This is the fixed housing of a flat air cylinder with two pistons side by side. Lengths are from its front face.

- Two 16 mm pistons, 25 mm apart. Their acetal rings and rubber seals slide between 41 and 87 mm; seal lips are 16.4 mm free.
- Front covers: 16.9 mm heads from 3.1 to 10.1 mm, then 16.01 mm pilots, pressed in, to 33.6 mm.
- Rear covers: 16.9 mm, from 92.2 to 97 mm. All covers carry O-rings and are kept by 17 x 1 circlips.
- An M4 stop screw midway between the bores, adjustable from 16.5 down to 6.5 mm deep, bears 1,300 N.
- M5 air ports on both sides feed both chambers at each end. Proof pressure 1.2 MPa.
- Round 3.8 mm switches sense the pistons anywhere along the stroke.
- Mounting 35 mm apart: M4 from above, M5 from below, M4 in the sides.
- Room 65 x 22 x 110 mm. 5,000 a year; other lengths will follow.

Bores and switch slots run the full length, so one extruded 6063-T6 section serves every stroke. It is sawn, machined, honed and anodised, and the seals run on it without liners.

At 58 x 20 mm there is 2 mm of metal above each bore. The slots lean 20 degrees, and their round floors come within 1.7 mm of the bores to bring the switches near.

The 9 mm web between the bores takes the stop thread, 18 mm deep, and the upright mounting holes. These are drilled 4.2 mm, which passes M4 from above and taps M5 from below.

Cross drillings of 2.5 mm at 39 and 90.5 mm join the chambers and lie outside the seals' travel. The rear one opens into a 16.6 mm widening, so the 16.4 mm lips pass its edges at assembly. Ramps of 20 degrees lead the O-rings in at each mouth and out of each circlip groove.

The model, in build123d:

```python
"""Body. Origin in the front face, midway between the bores; the bores run along +Y."""

import math
from build123d import *

BORE = 16
PITCH = {4: 0.7, 5: 0.8}
POINT = 140  # point angle of the drills
EDGE = 0.1  # broken edges
BODY_W, BODY_H, BODY_L = 58, 20, 100
CROWN_W, CROWN_DROP, BODY_R = 3, 0.3, 0.2  # top and bottom fall away towards the sides
ROD_PITCH = 25
SLOT_X, SLOT_Z, SLOT_LEAN = 21.3, 7.75, 20  # C-slot for 3.8 mm round proximity switches, not for the 4 mm kind: centre of its floor, which faces the bore
SLOT_W, SLOT_MOUTH, SLOT_LIP, SLOT_R = 4.1, 3.2, 0.9, 0.2
SEAT_D = 17
CLIP_GROOVE_D, CLIP_GROOVE_W, CLIP_EDGE = 17.8, 1.1, 2  # groove for a DIN 472 circlip 17 x 1
RAMP_ANGLE = 20  # ISO 3601-2 lead-in at the mouth, out of the circlip groove and into the barrel
FRONT_STEP_D = 16.4  # inner edge of the step that the front cover is pressed against
AIR_ROOM_D, AIR_ROOM_L = 16.6, 3  # the rear airway opens here, so that the piston seal passes clear of its edges
COVER_FLOAT = 0.2  # the air holds each rear cover against its circlip, this far off the step of its seat
MOUNT_Y, MOUNT_PITCH = 31, 35
MOUNT_BORE, MOUNT_BORE_DEPTH, MOUNT_EDGE = 8, 4.4, 0.2  # for ISO 4762 M4 cap screws
BASE_M, BASE_DEPTH = 5, 8  # the same holes are tapped from below
SIDE_M, SIDE_DEPTH = 4, 5  # tapped holes in both sides
PORT_M, PORT_DEPTH = 5, 5.2  # M5 ports for push-in fittings with a 4 mm stud and a hexagon up to 9
PORT_FACE_D, PORT_FACE_DEPTH = 11, 0.2  # their sealing faces
FRONT_PORT_Y = 39
AIRWAY_D = 2.5  # cross drillings through both bores
STOP_M = 4
STOP_DEPTH = 18
FRONT_HEAD_L = 7
REAR_L = 4.8
CLIP_T = 1
ROD_XS = (-ROD_PITCH / 2, ROD_PITCH / 2)
MOUNT_YS = (MOUNT_Y, MOUNT_Y + MOUNT_PITCH)
COVER_SET = CLIP_EDGE + CLIP_T
GROOVE_END = CLIP_EDGE + CLIP_GROOVE_W
FRONT_SEAT_DEPTH, REAR_SEAT_DEPTH = GROOVE_END + FRONT_HEAD_L, COVER_SET + REAR_L + COVER_FLOAT
PORT_YS = (FRONT_PORT_Y, BODY_L - REAR_SEAT_DEPTH - AIR_ROOM_L / 2)  # retract, extend
ON_END = (Align.CENTER, Align.CENTER, Align.MIN)
HANGING = (Align.CENTER, Align.CENTER, Align.MAX)


def tap_drill(m):
    return m - PITCH[m]


def drill_depth(m, thread):
    """How deep the tap drill's full diameter goes for a blind thread."""
    return thread + 1.5 * PITCH[m]


def point_length(d):
    return d / 2 / math.tan(math.radians(POINT / 2))


def ramp_length(wide, narrow):
    """Of a lead-in between two diameters."""
    return (wide - narrow) / 2 / math.tan(math.radians(RAMP_ANGLE))


def half_section(*corners):
    """The face to revolve about Z, through (diameter, z) corners."""
    with BuildSketch(Plane.XZ) as half:
        with BuildLine():
            Polyline(*[(d / 2, z) for d, z in corners], close=True)
        make_face()
    return half.sketch


def blind_thread(m, depth, pointed=True):
    """A blind tapped hole that runs from the origin to -Z."""
    core, floor = tap_drill(m), drill_depth(m, depth)
    with BuildPart() as hole:
        revolve(half_section((0, 0), (m, 0), (m, -depth), (core, -depth), (core, -floor), (0, -floor - pointed * point_length(core))), Axis.Z)
    return hole.part


def counterbore(d, depth, edge):
    """A flat-bottomed hole with a chamfered mouth that runs from the origin to -Z."""
    with BuildPart() as hole:
        revolve(half_section((0, 0), (d + 2 * edge, 0), (d, -edge), (d, -depth), (0, -depth)), Axis.Z)
    return hole.part


def cover_seat(depth, step_d, room=0):
    """From the origin to -Z: mouth, circlip groove, seat, step, room for an airway, and the way into the barrel.
    The O-ring meets a ramp at the mouth and another out of the groove."""
    ramp = ramp_length(CLIP_GROOVE_D, SEAT_D)
    with BuildPart() as seat:
        revolve(half_section((0, 0), (CLIP_GROOVE_D, 0), (SEAT_D, -ramp), (SEAT_D, -CLIP_EDGE), (CLIP_GROOVE_D, -CLIP_EDGE), (CLIP_GROOVE_D, -GROOVE_END),
                             (SEAT_D, -GROOVE_END - ramp), (SEAT_D, -depth), (0, -depth)), Axis.Z)
        with Locations((0, 0, -depth - room)):
            if room:
                Cylinder(step_d / 2, room, align=ON_END)
            Cone(BORE / 2, step_d / 2, ramp_length(step_d, BORE), align=HANGING)
    return seat.part


def body_outline():
    """The outside of the extrusion, about its middle."""
    w, h = BODY_W / 2, BODY_H / 2
    with BuildSketch() as slot:
        with BuildLine():
            CenterArc((0, 0), SLOT_W / 2, 180, 180)
            for side in (-1, 1):
                FilletPolyline((side * SLOT_W / 2, 0), (side * SLOT_W / 2, SLOT_LIP), (side * SLOT_MOUTH / 2, SLOT_LIP), (side * SLOT_MOUTH / 2, SLOT_W), radius=SLOT_R)
            Line((-SLOT_MOUTH / 2, SLOT_W), (SLOT_MOUTH / 2, SLOT_W))
        make_face()
    with BuildSketch() as outline:
        with BuildLine():
            Line((0, h), (w - CROWN_W, h))
            TangentArc((w - CROWN_W, h), (w, h - CROWN_DROP), tangent=(1, 0))
            Line((w, h - CROWN_DROP), (w, 0))
            mirror(about=Plane.XZ)
            mirror(about=Plane.YZ)
        make_face()
        fillet([v for v in outline.vertices() if abs(abs(v.X) - w) < 1e-6 and abs(v.Y) > 1], BODY_R)
        with Locations(*[Location((side * SLOT_X, SLOT_Z, 0), (0, 0, -side * SLOT_LEAN)) for side in (-1, 1)]):
            add(slot.sketch, mode=Mode.SUBTRACT)
        fillet([v for v in outline.vertices().group_by(Axis.Y)[-1] if abs(abs(v.X) - SLOT_X) < SLOT_MOUTH], SLOT_R)
    return outline.sketch


with BuildPart() as body:
    with BuildSketch(Plane.XZ):
        add(body_outline())
    extrude(amount=-BODY_L)
    chamfer([e for face in body.faces().filter_by(Plane.XZ) for e in face.edges()], EDGE)
    with Locations(*[Location((x, 0, 0), (90, 0, 0)) for x in ROD_XS]):
        Hole(BORE / 2, BODY_L)  # honed to H6 and Ra 0.2 for the piston seals
        add(cover_seat(FRONT_SEAT_DEPTH, FRONT_STEP_D), mode=Mode.SUBTRACT)
    with Locations(*[Location((x, BODY_L, 0), (-90, 0, 0)) for x in ROD_XS]):
        add(cover_seat(REAR_SEAT_DEPTH, AIR_ROOM_D, AIR_ROOM_L), mode=Mode.SUBTRACT)
    with Locations(Rotation(90, 0, 0)):
        add(blind_thread(STOP_M, STOP_DEPTH), mode=Mode.SUBTRACT)
    with Locations(*[(0, y, BODY_H / 2) for y in MOUNT_YS]):
        Hole(tap_drill(BASE_M) / 2, BODY_H)
        add(counterbore(MOUNT_BORE, MOUNT_BORE_DEPTH, MOUNT_EDGE), mode=Mode.SUBTRACT)
    with Locations(*[(0, y, -BODY_H / 2) for y in MOUNT_YS]):
        Cylinder(BASE_M / 2, BASE_DEPTH, align=ON_END, mode=Mode.SUBTRACT)
    for side in (-1, 1):
        with Locations(*[Location((side * BODY_W / 2, y, 0), (0, side * 90, 0)) for y in MOUNT_YS]):
            add(blind_thread(SIDE_M, SIDE_DEPTH), mode=Mode.SUBTRACT)
        with Locations(*[Location((side * BODY_W / 2, y, 0), (0, side * 90, 0)) for y in PORT_YS]):
            Hole(PORT_FACE_D / 2, PORT_FACE_DEPTH)
            with Locations((0, 0, -PORT_FACE_DEPTH)):
                add(blind_thread(PORT_M, PORT_DEPTH), mode=Mode.SUBTRACT)
    with Locations(*[(0, y, 0) for y in PORT_YS]):
        Cylinder(AIRWAY_D / 2, BODY_W, rotation=(0, 90, 0), mode=Mode.SUBTRACT)

result = body.part
```
